A servo motor's frame grips the wound stator, carries its heat outward and joins the front and rear brackets. With the front joint face as datum, the stator, 119.96 across and 50 long, starts 10 mm behind it and the rear joint lies 49 behind; the brackets have 124 H6 bores, 8.5 deep in front and 5.15 at the rear, and each is held by four M5 screws on a 136 circle, 15° anticlockwise of its diagonals seen from the front, and sealed by an O-ring of 121 x 1.5. The stator's front insulator, 114.4 across and 2 thick, has four round notches, 5.4 across, on a 116.4 circle: above, below and on each side of the axis. Resin is later poured round the coil ends. The frame must hold 21.5 N m both ways from -15 to 105 °C, stay within a 130 mm square, and let M8 screw heads, 13 across, pass on the diagonals of a 145 circle. Yearly need: 20,000.

Heat decides how the stator is held. The bore is 0.1 mm smaller than the stator, but at 100 °C aluminium outgrows steel by about 0.096 mm over this diameter. Four half-round keys therefore stand in the front room, where the resin beds them. At peak torque each takes about 21.5 / 0.057 / 4 = 94 N.

A380, die cast, gives keys, shoulder and relieved corners in one shot. The wall over the stator is at least 3.4 mm between the joints, and 2.0 mm in the rear lip once that is turned to size. The fit stresses it by about 0.1 / 120 x 71,000 = 59 MPa when cool, and about 83 MPa at -15 °C, against a yield near 160.

Turned lips centre the brackets: 8 mm long in front, with a groove for the O-ring, and 4 mm at the rear, where the O-ring lies on the lip's end. The shrunk-in stator swells the rear lip by up to 0.1 mm: turned to 123.99 beforehand, it would grow to about 124.09, which its 124 H6 bore won't take. Both lips are therefore left 0.3 mm oversize, and turned to the 123.99 drawn only once the resin has set, true to the stator's bore. The M5 threads are 13.5 mm deep in cored holes. Further cores thin the lobes.

The part in CadQuery (millimetres):

```python
"""Frame."""

import math
import cadquery as cq

STOCK = 0.5  # on cast faces that are machined
DRAFT = 1  # degrees, on the long cores
FIT = 0.04  # play of a spigot on its diameter
CLOSE_FIT = 0.01  # the same where it lines up bearings
LEAD_IN = 0.5
BREAK = 0.3
PITCH = {3: 0.5, 4: 0.7, 5: 0.8}
POINT_ANGLE = 140  # of the drills
RUN_OUT = 2.5  # pitches of drilled hole under a thread
BODY = 127.5
FLAT = 83  # width of each side
RELIEF_R = 14
EDGE_R = 1.5
FRAME_DEPTH = 21
FRAME_L = 49
FRAME_DRAFT = 0.6
GROOVE_FROM, GROOVE_KNEE, GROOVE_TO, GROOVE_DEEP = 22.5, 26, 29.5, 4
TIE_CIRCLE = 136
TIE_ANGLE = 60
TIE_THREAD, TIE_CORE_D = 13.5, 4
LOBE_CORE_AT, LOBE_CORE_D = (-35.5, 57.5), 6  # thins the frame's lobes that have no screw, and lies closed between the joint faces
SCREW_CORE_AT, SCREW_CORE_D, SCREW_CORE_DEEP = (37.4, 53.2), 4, 12  # the same for its other lobes, where the stator's shoulder thickens them
REGISTER_D = 124
LIP_L, LIP_GROOVE_AT, REAR_LIP_L = 8, 4.5, 4
CORD_ROOM_W, CORD_ROOM_DEEP = 2, 1.15
STACK_DEPTH = 31
STATOR_OD = 120 - FIT
SHRINK_FIT = 0.1
STATOR_SHOULDER_D = 116.4
STATOR_KEY_D = 4.4


def tan(degrees):
    return math.tan(math.radians(degrees))


def polar(radius, angle):
    return radius * math.cos(math.radians(angle)), radius * math.sin(math.radians(angle))


def bolt_circle(diameter, count, start):
    return [polar(diameter / 2, start + k * 360 / count) for k in range(count)]


def quartered(*places):
    """The places, and their copies at each quarter turn."""
    return [p for x, y in places for p in ((x, y), (-y, x), (-x, -y), (y, -x))]


def turned(points):
    """A half section revolved about z, from corners (r, z)."""
    return cq.Workplane("XZ").polyline(points).close().revolve(360, (0, 0), (0, 1))


def blind_hole(diameter, depth, drill, drilled):
    """A tapped or reamed hole down from z = 0, with the drilled hole under it."""
    r, core = diameter / 2, drill / 2
    return turned([(0, 0), (r, 0), (r, -depth), (core, -depth), (core, -drilled), (0, -drilled - core / tan(POINT_ANGLE / 2))]).val()


def tapped_hole(size, depth):
    return blind_hole(size, depth, size - PITCH[size], depth + RUN_OUT * PITCH[size])


def core_pin(diameter, depth, draft=2):
    """A cored hole down from z = 0."""
    return cq.Solid.makeCone(diameter / 2 - depth * tan(draft), diameter / 2, depth, cq.Vector(0, 0, -depth))


def facing(places, z, up=True):
    """Places on the level z, for holes that go down into the piece or, from below, up."""
    return [cq.Location((x, y, z), (0 if up else 180, 0, 0)) for x, y in places]


def copies(shape, locations):
    """The shape at each of the locations."""
    return cq.Workplane(obj=cq.Compound.makeCompound([shape.moved(loc) for loc in locations]))


TIE_HOLES = bolt_circle(TIE_CIRCLE, 4, TIE_ANGLE)
STATOR_KEYS = bolt_circle(STATOR_SHOULDER_D, 4, 0)
LOBE_CORES = quartered(LOBE_CORE_AT)
SCREW_CORES = quartered(SCREW_CORE_AT)


def body_outline():
    """The square body, its corners relieved for the mounting bolts."""
    side, floor, flat = BODY / 2, BODY / 2 - GROOVE_DEEP, FLAT / 2
    groove = [(side, GROOVE_FROM), (floor, GROOVE_KNEE), (floor, GROOVE_TO), (side, GROOVE_TO)]
    quarter = [(side, -flat), *[(x, -y) for x, y in reversed(groove)], *groove, (side, flat), (flat, flat)]
    corners = []
    for _ in range(4):
        corners += quarter
        quarter = [(-y, x) for x, y in quarter]

    def far(v):
        return max(abs(v.X), abs(v.Y))

    def near(v):
        return min(abs(v.X), abs(v.Y))

    return (
        cq.Sketch()
        .polygon(corners + corners[:1])
        .vertices().filter(lambda v: far(v) < flat + 0.01).fillet(RELIEF_R).reset()
        .vertices().filter(lambda v: far(v) > side - 0.01 and near(v) > flat - 0.01).fillet(EDGE_R).reset()
        .vertices().filter(lambda v: abs(far(v) - floor) < 0.01).fillet(1).reset()
    )


LOBE_R = math.hypot(BODY, FLAT) / 2 + 1
FRAME_BORE_R = (STATOR_OD - SHRINK_FIT) / 2
FRAME_SHOULDER = FRAME_DEPTH - STACK_DEPTH
LIP_R = (REGISTER_D - CLOSE_FIT) / 2  # as finished: both lips stay 0.3 oversize on diameter until the stator is in and its resin has set
FRAME_END = -FRAME_L - REAR_LIP_L
FRAME_INSIDE_R = (STATOR_SHOULDER_D - STATOR_KEY_D) / 2 - 1  # clear of the keys
FRAME_BORE = [(FRAME_BORE_R + BREAK, FRAME_END), (FRAME_BORE_R, FRAME_END + 2 * LEAD_IN), (FRAME_BORE_R, FRAME_SHOULDER), (FRAME_INSIDE_R, FRAME_SHOULDER)]
FRAME_LIP = [(FRAME_INSIDE_R, LIP_L), (LIP_R - LEAD_IN, LIP_L), (LIP_R, LIP_L - LEAD_IN), (LIP_R, 0), (LOBE_R, 0)]
FRAME_REAR_LIP = [(LIP_R - BREAK, FRAME_END), (LIP_R, FRAME_END + BREAK), (LIP_R, -FRAME_L), (LOBE_R, -FRAME_L)]
FRAME_CORES = [(LOBE_CORES, LOBE_CORE_D, FRAME_L / 2 - 2), (TIE_HOLES, TIE_CORE_D, FRAME_L / 2 + STOCK)]  # from each end


def frame_front_room():
    """The room ahead of the stator's shoulder, less the keys"""
    top, meet, front = LIP_L + STOCK, FRAME_SHOULDER - STOCK, STATOR_SHOULDER_D / 2
    room = turned([(0, top), (front, top), (front - 0.4, meet), (0, meet)])
    key = cq.Solid.makeCone(STATOR_KEY_D / 2, STATOR_KEY_D / 2 - 0.5, top - meet)
    return room.cut(copies(key, facing(STATOR_KEYS, meet)))


def frame_casting():
    """Parted at its rear face; the two cores meet at the stator's shoulder."""
    top, end, meet, tip = LIP_L + STOCK, -FRAME_L - STOCK, FRAME_SHOULDER - STOCK, FRAME_END - STOCK
    lip, rear = LIP_R + BREAK, FRAME_BORE_R - BREAK
    casting = (
        cq.Workplane("XY", origin=(0, 0, end))
        .placeSketch(body_outline())
        .extrude(FRAME_L + 2 * STOCK, taper=FRAME_DRAFT)
        .union(turned([(0, top), (lip, top), (lip + 0.3, STOCK), (0, STOCK)]))
        .union(turned([(0, end), (lip + 0.2, end), (lip, tip), (0, tip)]))
        .cut(frame_front_room())
        .cut(turned([(0, meet), (rear - 0.5, meet), (rear, tip), (0, tip)]))
    )
    for places, diameter, depth in FRAME_CORES:
        pin = core_pin(diameter, depth, DRAFT)
        casting = casting.cut(copies(pin, facing(places, STOCK)))
        casting = casting.cut(copies(pin, facing(places, end, up=False)))
    return casting.cut(copies(core_pin(SCREW_CORE_D, SCREW_CORE_DEEP), facing(SCREW_CORES, STOCK)))


lip_groove = (
    cq.Workplane("XY", origin=(0, 0, LIP_GROOVE_AT - CORD_ROOM_W / 2))
    .circle(BODY / 2)
    .circle(LIP_R - CORD_ROOM_DEEP)
    .extrude(CORD_ROOM_W)
)

frame = (
    frame_casting()
    .intersect(turned(FRAME_LIP + FRAME_REAR_LIP[::-1] + FRAME_BORE))
    .cut(lip_groove)
    .cut(copies(tapped_hole(5, TIE_THREAD), facing(TIE_HOLES, 0) + facing(TIE_HOLES, -FRAME_L, up=False)))
)

result = frame
```
